This is one of two uprights of a driver's backrest. It grows out of the rear end of a horizontal side rail of the seat, 30 x 30 x 3 mm box tube in mild steel, whose end is already cut to half the corner's angle. The backrest leans 2 degrees to the rear. Measured along the upright from where the centrelines cross, a 30 mm square cross bar joins the pair at 250 mm, and a plastic plug with 12 mm legs closes the top. A driver thrown back may put 500 N on the top of one side. Goods stand close behind, so nothing may stick out to the rear of the rail's line beyond the lean. Forty a year, painted.

Using the rail's own section, 30 x 30 x 3 S235 box tube, lets the corner be a plain mitre with matching faces and no gusset behind it. With a 2 degree lean the corner opens to 92 degrees, so the foot is sawn 44 degrees from square and the other end straight.

The length is 280 mm on the centreline. The cross bar ends at 265 mm, which leaves 15 mm above it, and the square top takes the plug.

All the thrust on one post gives 500 N x 280 mm = 140 N m at the corner. The section has about 2.4 cm³, so the stress is 58 MPa, a quarter of the steel's yield. The saw does all the shaping; the post is then welded and painted with the seat.

The model, in OpenSCAD:

```openscad
// Back post.

$fn = 96;

SEAT_TUBE = [30, 30, 3];  // box tube: width, height, wall
BACK_H = 280;
BACK_LEAN = 2;
BACK_MITRE = (90 - BACK_LEAN) / 2;
eps = 1;

function box_radius(section) = 1.5 * section[2];

module rounded_rectangle(w, h, r) {
    offset(r) square([w - 2 * r, h - 2 * r], center = true);
}

module box_section(section) {
    w = section[0];
    h = section[1];
    wall = section[2];
    difference() {
        rounded_rectangle(w, h, box_radius(section));
        rounded_rectangle(w - 2 * wall, h - 2 * wall, box_radius(section) - wall);
    }
}

// Box tube along X from 0 to length; the start is sawn at bevel.
module box_tube(section, length, bevel = 0) {
    w = section[0];
    h = section[1];
    reach = h * tan(abs(bevel)) + eps;
    difference() {
        translate([-reach, 0, 0])
            rotate([90, 0, 90])
                linear_extrude(length + reach)
                    box_section(section);
        rotate([90, 0, 0])
            linear_extrude(w + 2 * eps, center = true)
                polygon([
                    [-h * tan(bevel), -h],
                    [h * tan(bevel), h],
                    [-reach - eps, h],
                    [-reach - eps, -h]
                ]);
    }
}

box_tube(SEAT_TUBE, BACK_H, BACK_MITRE);
```
